Please design the top cover of a palm-sized toy quadcopter, 500,000 a year. Datum: centre of the circuit board's top face, nose +y, z up.

The cover sits on this X-shaped board. Its concave edges (R15) come within 10 mm of the centre, and rings of R4.6 surround the motors at (±16, ±16). Each 6.0 mm can ends at z = 3.9, must be held central and pushes up with 64 mN; its 0.8 mm shaft spins. Tapping screws of 1.2 mm rise to z = 2.4 at (±10.5, ±10.5). The lower shell's clasps hook in at z = 0.8, 5.1 mm outboard of each motor's axis. A socket 4.25 wide and 3.4 high spans y = -9.9 to -5.7, with wings 7.65 across and 2.0 high from y = -8.9 to -6.7; their solder feet, 0.25 high, start at y = -9.3. Propeller hubs turn above z = 6.1.

Expect 1.5 m falls. Tools open one way; broad walls under 0.9 mm don't fill.

Falls call for a tough plastic, so this is ABS, injection moulded with the parting line on the rim. The general wall is 0.95 mm.

Each motor enters a collar where six V ribs on a 5.9 mm circle grip the top 2.3 mm of the can. It stops on a shoulder at 3.9 mm, so thrust bears on a face and not on the ribs' friction. A 4.2 mm opening clears the shaft. The collars end at 4.8 mm, 1.3 mm under the hubs.

The screw bosses are 2.8 mm across with a 0.95 mm pilot, 2.8 mm deep, which leaves 0.4 mm past the screw's tip. Webs tie them to the arms' walls.

At each tip a lip reaches 5.3 mm from the motor's axis and is 0.6 mm high. The clasp gets 0.2 mm of hook and 0.2 mm of play.

A hood clears the socket by at least 0.1 mm, with ears over its wings. The collars thin to 0.65 mm and the hood's front edge to about 0.2 mm, so check both.

The part in build123d (millimetres):

```python
"""Canopy."""

import functools
import math
from bisect import bisect_left
from itertools import accumulate
from build123d import *

ROTOR_PITCH = 32
ARM = ROTOR_PITCH / math.sqrt(2)  # centre to a rotor's axis
DIAGONALS = (45, 135, 225, 315)
WAIST = 10  # centre to the middle of a concave edge
EDGE_R = 15
POD_R = 4.6
NOSE_W = 2.5
NOSE_SPREAD = 45
SCREW_PITCH = 21
SCREW_ARM = SCREW_PITCH / math.sqrt(2)
WALL = 0.95
DRAFT, SHUT_OFF = 1, 3  # degrees: on plastic, and where the mould's steel shuts on steel
BOARD_Z, BOARD_T = 9.1, 1.0
BOARD_TOP = BOARD_Z + BOARD_T
DOME_H, DOME_TAPER = 4.6, 12
SKIRT_MID, SKIRT_TOP, SKIRT_ROUND = (4.48, 1.3), (4.15, 2.5), 0.8  # (radius, height)
STEP_H, STEP_ROUND, POD_BLEND = 2.9, 0.6, 0.8
COLLAR_R, COLLAR_TOP_R, COLLAR_H, COLLAR_HOLE, COLLAR_ROUND = 3.75, 3.65, 4.8, 4.2, 0.5
COLLAR_HOLE_ROUND, COLLAR_HOLE_DEPTH = 0.3, 0.4
COLLAR_BORE, COLLAR_SEAT = 6.1, 1.5
CRUSH_D, CRUSH_R, CRUSH_LEAD = 5.9, 0.6, 0.6  # V ribs in each collar grip the top of the motor can
COLLAR_RIBS, COLLAR_GRIP = 6, 2.3
LIP_REACH, LIP_H = 5.3, 0.6  # the nose that a clasp catches
HOOD_W, HOOD_H, HOOD_BACK, HOOD_PROUD, HOOD_DRAFT, HOOD_ROUND = 6.7, 4.6, -4, 0.1, 4, 0.8
HOOD_BROW, HOOD_RAMP, HOOD_DROP, HOOD_BLEND = -9.35, -5.3, 0.65, 0.4  # the roof falls to the front from the brow, and into the dome from the ramp
PORT_W, PORT_H, PORT_BACK, PORT_PLAY = 4.45, 3.55, -5.5, 0.15
EAR_SPAN, EAR_W, EAR_Y, EAR_H, EAR_ROUND = 9, 1.8, -8.5, 3.45, 0.6  # they cover the socket's wings
BOSS_D, BOSS_RIB, PILOT_D, PILOT_DEPTH = 2.8, 0.9, 0.95, 2.8
CLASP_SHIFT = 0.6
MOTOR_L = 12
MOTOR_Z = 2
SOCKET_L = 4.2
SOCKET_Y = -9.9
WING_SPAN = 7.65
WING_Y = 1
WING_H = 2
NAIL_Y = 0.6
NAIL_T = 0.25
SCREW_D = 1.2
ON_BASE = (Align.CENTER, Align.CENTER, Align.MIN)


def corners(reach):
    """The four places on the diagonals, each with its x pointing outward."""
    return PolarLocations(reach, 4, start_angle=45)


def polar(radius, degrees):
    return radius * math.cos(math.radians(degrees)), radius * math.sin(math.radians(degrees))


def rise(height, degrees):
    return height * math.tan(math.radians(degrees))


def last_inside(inside, limit):
    """The largest distance up to limit that is still inside."""
    low, high = 0, limit
    for _ in range(30):
        middle = (low + high) / 2
        low, high = (middle, high) if inside(middle) else (low, middle)
    return low


@functools.cache
def body(height, taper, wall=0, levels=24, steps=7):
    """The X-shaped swell of a shell, lofted through level outlines from its rim at z = 0 to its crown; with a wall, the room inside.
    A negative height hangs down. The lower the taper, the sooner the arms thin out toward the pods."""
    centres = [polar(WAIST + EDGE_R, a) for a in DIAGONALS]

    def inset(along, across):
        """How far a point of an arm lies inside the four concave edges, blended where they meet. The arm ends inside its pod."""
        gaps = [math.dist((along, across), c) - EDGE_R - wall for c in centres]
        if min(gaps) <= 0:
            return -1
        return sum(g**-2 for g in gaps) ** -0.5 * (1 - (math.hypot(along, across) / (ARM + 1)) ** taper) - max(along - ARM + POD_R - 1, 0) ** 2 / 12

    def reach(depth):
        return last_inside(lambda u: inset(u, 0) > depth, ARM + 1)

    def level(z, depth):
        waist = last_inside(lambda u: inset(u, u) > depth, WAIST)
        stations = [waist + (reach(depth) - waist) * math.sin(math.pi / 2 * k / steps) for k in range(1, steps)]
        flank = [(s, last_inside(lambda u: inset(s, u) > depth, s)) for s in stations]
        arm = [(waist, -waist), *((s, -t) for s, t in flank), (reach(depth), 0), *flank[::-1]]
        points = [Vector(s, t, z).rotate(Axis.Z, a) for a in DIAGONALS for s, t in arm]
        return Face(Wire([Edge.make_spline(points, periodic=True, parameters=list(range(len(points) + 1)))]))

    rows = [(f * (height - math.copysign(1.05 * wall, height)), (inset(0, 0) - 0.03) * (0.1 + 0.9 * f) ** 3) for f in (k / 600 for k in range(601))]
    ridge = [(reach(depth), 3 * z) for z, depth in rows]
    run = [0, *accumulate(math.dist(a, b) for a, b in zip(ridge, ridge[1:]))]
    with BuildPart() as swell:
        loft([level(*rows[bisect_left(run, run[-1] * k / levels - 1e-9)]) for k in range(levels + 1)])
    return swell.part


def nose(reach):
    """The blunt nose of a ring, pointing along x. Its front has the curve of the clasp that passes it."""
    x, y = polar(POD_R - 0.05, NOSE_SPREAD)
    corner = CLASP_SHIFT + math.sqrt((reach - CLASP_SHIFT) ** 2 - (NOSE_W / 2) ** 2)
    with BuildSketch() as outline:
        with BuildLine():
            Polyline((corner, NOSE_W / 2), (x, y), (0, 0), (x, -y), (corner, -NOSE_W / 2))
            ThreePointArc((corner, -NOSE_W / 2), (reach, 0), (corner, NOSE_W / 2))
        make_face()
    return outline.sketch


def seam(part, older, rim):
    """The edges in which the last feature meets what was there, apart from those in the rim's plane."""
    return [e for e in new_edges(*older, combined=part) if abs(e.center().Z - rim) > 0.05]


def canopy_pod():
    """Skirt and stepped collar over one motor, with the rounded mouth of the shaft's opening."""
    mouth, throat = (COLLAR_HOLE / 2 + rise(COLLAR_HOLE_DEPTH, SHUT_OFF), COLLAR_H), (COLLAR_HOLE / 2, COLLAR_H - COLLAR_HOLE_DEPTH)
    with BuildPart() as pod:
        with BuildSketch(Plane.XZ) as profile:
            with BuildLine():
                ThreePointArc((POD_R, 0), SKIRT_MID, SKIRT_TOP)
                Polyline(SKIRT_TOP, (COLLAR_R, STEP_H), (COLLAR_TOP_R, COLLAR_H), mouth, throat, (0, throat[1]), (0, 0), (POD_R, 0))
            make_face()
            for corner, radius in (((COLLAR_TOP_R, COLLAR_H), COLLAR_ROUND), (SKIRT_TOP, SKIRT_ROUND), ((COLLAR_R, STEP_H), STEP_ROUND), (mouth, COLLAR_HOLE_ROUND)):
                fillet(profile.vertices().sort_by_distance((*corner, 0))[0], radius)
        revolve(axis=Axis.Z)
    return pod.part


def socket_hood():
    """The hood over the socket, before its front is trimmed to the tail's edge."""
    front = -WAIST - 1
    with BuildPart() as hood:
        with BuildSketch(Plane.YZ) as profile:
            Polygon((front, 0), (HOOD_BACK, 0), (HOOD_BACK, HOOD_H - HOOD_DROP), (HOOD_RAMP, HOOD_H), (HOOD_BROW, HOOD_H), (front, HOOD_H - 2.2 * HOOD_DROP), align=None)
            fillet(profile.vertices().group_by(Axis.Y)[-1], 2 * HOOD_ROUND)
        extrude(amount=HOOD_W / 2, both=True)
        draft(hood.faces().filter_by(Axis.X), Plane.XY, HOOD_DRAFT)
        fillet([e for e in hood.edges() if e.center().Z > HOOD_H / 2 and abs(e.center().X) > HOOD_W / 4], HOOD_ROUND)
    return hood.part


def hood_ears():
    with BuildPart() as ears:
        with BuildSketch(Plane.XY.offset(EAR_H / 2)):
            with Locations((0, EAR_Y)):
                SlotOverall(EAR_SPAN, EAR_W)
        extrude(amount=EAR_H / 2, taper=HOOD_DRAFT)
        fillet(ears.edges().group_by(Axis.Z)[-1], EAR_ROUND)
    return ears.part


@functools.cache
def canopy_skin():
    """The canopy's outside as one solid: dome, hood, four pods, and the lips that the clasps catch."""
    with BuildPart() as lip:
        extrude(nose(LIP_REACH), amount=LIP_H, taper=3 * DRAFT)
    with BuildPart() as skin:
        dome = add(body(DOME_H, DOME_TAPER))
        hood = add(socket_hood())
        fillet(seam(skin.part, (dome, hood), 0), HOOD_BLEND)
        with Locations((0, -WAIST - EDGE_R, 0)):
            Cone(EDGE_R - HOOD_PROUD, EDGE_R - HOOD_PROUD + rise(DOME_H, DRAFT), DOME_H, align=ON_BASE, mode=Mode.SUBTRACT)
        add(hood_ears())
        arms = skin.part
        with corners(ARM):
            pods = add(canopy_pod())
        fillet(seam(skin.part, (arms, pods), 0), POD_BLEND)
        with corners(ARM):
            add(lip.part)
    return skin.part


def crush_rib(seat, length, wall):
    """A V rib on +x that grips a motor from the height of its seat over that length, and then leads out to a wall of that radius."""
    end = seat + length
    with BuildPart() as rib:
        for crest, z in ((CRUSH_D / 2, seat), (CRUSH_D / 2 + rise(abs(length), DRAFT / 4), end), (wall + 0.05, end + math.copysign(CRUSH_LEAD, length))):
            with BuildSketch(Plane.XY.offset(z)):
                with Locations((crest + CRUSH_R, 0)):
                    RegularPolygon(CRUSH_R, 3, rotation=180)
        loft(ruled=True)
    return rib.part


def canopy_seat():
    """The room for a motor's top: a funnel, the ribbed bore, the shoulder that takes the thrust, and the shaft's opening."""
    shoulder, top = MOTOR_Z + MOTOR_L - BOARD_TOP, COLLAR_H - COLLAR_HOLE_DEPTH
    grip, belly = (COLLAR_BORE / 2, shoulder - COLLAR_SEAT), (SKIRT_MID[0] - WALL - 0.1, 1.2)
    rib = crush_rib(shoulder, -COLLAR_GRIP, belly[0] + 0.1)
    with BuildPart() as seat:
        with BuildSketch(Plane.XZ):
            with BuildLine():
                ThreePointArc((POD_R - WALL, -0.5), belly, grip)
                Polyline(grip, (COLLAR_BORE / 2, shoulder), (COLLAR_HOLE / 2 + rise(top - shoulder, SHUT_OFF), shoulder), (COLLAR_HOLE / 2, top), (0, top), (0, -0.5), (POD_R - WALL, -0.5))
            make_face()
        revolve(axis=Axis.Z)
        with PolarLocations(0, COLLAR_RIBS, start_angle=180 / COLLAR_RIBS):
            add(rib, mode=Mode.SUBTRACT)
    return seat.part


def canopy_boss():
    """A screw boss, tied to both walls of its arm."""
    with BuildPart() as boss:
        with BuildSketch():
            Circle(BOSS_D / 2)
            Rectangle(BOSS_RIB, 2 * POD_R)
        extrude(amount=COLLAR_H, taper=-DRAFT)
    return boss.part


@functools.cache
def canopy_room():
    with BuildPart() as room:
        add(body(DOME_H, DOME_TAPER, WALL))
        with corners(SCREW_ARM):
            add(canopy_boss(), mode=Mode.SUBTRACT)
            Cylinder(PILOT_D / 2, PILOT_DEPTH, align=ON_BASE)
            Cone(SCREW_D / 2 + 0.05, PILOT_D / 2, 0.3, align=ON_BASE)
        with corners(ARM):
            add(canopy_seat())
        with BuildSketch(Plane.XY.offset(PORT_H)):
            with Locations((0, PORT_BACK)):
                Rectangle(PORT_W, WAIST + PORT_BACK + 1, align=(Align.CENTER, Align.MAX))
        extrude(amount=-PORT_H - 0.5, taper=-SHUT_OFF)
        for front, height in ((WING_Y, WING_H), (NAIL_Y - PORT_PLAY, 2 * NAIL_T)):
            with BuildSketch(Plane.XY.offset(height + PORT_PLAY)):
                with Locations((0, SOCKET_Y + front - PORT_PLAY)):
                    Rectangle(WING_SPAN + 2 * PORT_PLAY, SOCKET_L - front, align=(Align.CENTER, Align.MIN))
            extrude(amount=-height - 0.5, taper=-SHUT_OFF)
    return room.part


with BuildPart() as canopy:
    add(canopy_skin())
    add(canopy_room(), mode=Mode.SUBTRACT)

result = canopy.part
```
